The battery of a freestyle quadcopter, 300 g, rides on this deck and weighs 29 N in a 10 g pull-out, centred at x 15 mm (x aft from the craft's centre). A 20 mm strap holds it. The deck is screwed down with M3 at (-26.5, ±8.5), (29, ±11.5) and (86, ±9.5), all seats being level. At the nose it fits between two upright plates 28 mm apart, and a 5 mm cross post at x -33 passes with its underside 3.5 mm above the seats. An antenna stem, 7.5 mm wide, stands behind the tail from x 88.1. The battery lies on a 2 mm pad, and no screw head may reach it. Output is 300 a year.

Battery load first: 29.4 N between posts at x -26.5 and 29 makes 308 N mm. In 2 mm phenolic laminate, with 12.8 mm of width left beside the openings, that is 36 MPa, so 2 mm is enough and the nose still passes under the cross post.

All six holes are countersunk for M3, with at least 1.5 mm of laminate round each, and the heads stand only 0.2 mm over the deck. At the tail that makes two round ears, and the edge between them dips forward to clear the antenna stem.

Three pairs of windows save mass and leave a 4 mm spine. On each edge, horns near x 3 and x 34 keep the strap from sliding fore and aft. The nose is 27.5 mm wide, which leaves 0.25 mm a side between the upright plates. One set-up on the router does everything, countersinks included.

The model, in FreeCAD:

```python
"""Top plate."""

import math

import FreeCAD as App
import Part
from FreeCAD import Vector

PLATE_T = 2  # the deck's sheet
EDGE_WALL = 1.5  # least laminate beside an M3 hole or its countersink
INSIDE_R = 1.2  # least inside corner, for a 2 mm cutter
SHEET_PLAY = 0.25  # from each side of the nose to the upright plate beside it
M3_HOLE = 3.2
SUNK_D = 6
SINK_EAR_R = SUNK_D / 2 + EDGE_WALL
FRONT_POST = (-26.5, 8.5)
MID_POST = (29, 11.5)
TAIL_POST = (86, 9.5)
CAGE_W = 28  # between the two upright plates
DECK_FLANK = [(35, 17.5, 1.5), (40.5, 14, 8), (48, 12.5, 20), (76.5, 10.5, 1)]
DECK_NOSE = (FRONT_POST[0] - SINK_EAR_R, CAGE_W / 2 - SHEET_PLAY)  # under the cross post, between the upright plates
TOP_EDGE = [(*DECK_NOSE, 1), (-20.5, DECK_NOSE[1], 3), (-14, 12, 12), (-4, 13, 15), (3, 20, 1.2), (6.5, 15, 3), (31, MID_POST[1] + SINK_EAR_R + 0.1, 4), (34.5, 19.5, 1.2), *DECK_FLANK[1:], (77, 7.5, 1.5), (84, 7.5, 0), (88.5, 7.5, 0), (86, 0, 6)]
SPINE = 2
DECK_WINDOWS = [[(13, SPINE, 1.2), (24.5, SPINE, 1.2), (25.5, 6, 1.5), (23.5, 11, 1.2), (9.5, 11, 1.2)],
                [(33, SPINE, 1.2), (40.5, SPINE, 1.2), (43.5, 9, 1.2), (34, 11.5, 1.2), (32, 6, 1.5)],
                [(45.5, SPINE, 1.2), (66.5, SPINE, 1.2), (66.5, 7.5, 1.2), (49, 9, 1.2)]]


def pair(*places):
    """Each place and its mirror about the centre line."""
    return [(x, side * y) for x, y in places for side in (1, -1)]


def flipped(corners):
    return [(x, -y, r) for x, y, r in reversed(corners)]


def whole(half):
    """A symmetric outline from its half at +y."""
    return half + flipped([corner for corner in half if corner[1]])


def outline(corners):
    """A polygon whose corners each have a radius."""
    points = [Vector(x, y, 0) for x, y, r in corners]
    starts, ends, arcs = [], [], []
    for i, point in enumerate(points):
        radius = corners[i][2]
        if not radius:
            starts.append(point)
            ends.append(point)
            arcs.append(None)
            continue
        back = (points[i - 1] - point).normalize()
        ahead = (points[(i + 1) % len(points)] - point).normalize()
        half_angle = back.getAngle(ahead) / 2
        reach = radius / math.tan(half_angle)
        start, end = point + back * reach, point + ahead * reach
        middle = point + (back + ahead).normalize() * (radius / math.sin(half_angle) - radius)
        starts.append(start)
        ends.append(end)
        arcs.append(Part.Arc(start, middle, end).toShape())
    edges = []
    for i, arc in enumerate(arcs):
        if arc:
            edges.append(arc)
        edges.append(Part.LineSegment(ends[i], starts[(i + 1) % len(points)]).toShape())
    return Part.Face(Part.Wire(edges))


def inside_corners(shape):
    """The sharp corners that a cutter can't reach, where a tail boss meets an edge."""
    found = []
    for edge in shape.Edges:
        place = edge.CenterOfMass
        upright = edge.BoundBox.ZLength > PLATE_T / 2
        on_boss = any(abs(math.hypot(place.x - x, place.y - y) - SINK_EAR_R) < 1e-3 for x, y in pair(TAIL_POST))
        if upright and on_boss and place.x < TAIL_POST[0] + SINK_EAR_R - 1:
            found.append(edge)
    return found


DECK_SCREWS = pair(FRONT_POST, MID_POST, TAIL_POST)

plate = outline(whole(TOP_EDGE)).extrude(Vector(0, 0, PLATE_T))
ears = [Part.makeCylinder(SINK_EAR_R, PLATE_T, Vector(x, y, 0)) for x, y in pair(TAIL_POST)]
plate = plate.multiFuse(ears).removeSplitter()
plate = plate.makeFillet(INSIDE_R, inside_corners(plate))

for window in DECK_WINDOWS:
    for corners in (window, flipped(window)):
        plate = plate.cut(outline(corners).extrude(Vector(0, 0, PLATE_T)))

for x, y in DECK_SCREWS:
    hole = Part.makeCylinder(M3_HOLE / 2, PLATE_T, Vector(x, y, 0))
    sink = Part.makeCone(0, SUNK_D / 2, SUNK_D / 2, Vector(x, y, PLATE_T - SUNK_D / 2))
    plate = plate.cut(hole).cut(sink)

result = plate
Part.show(result)
```
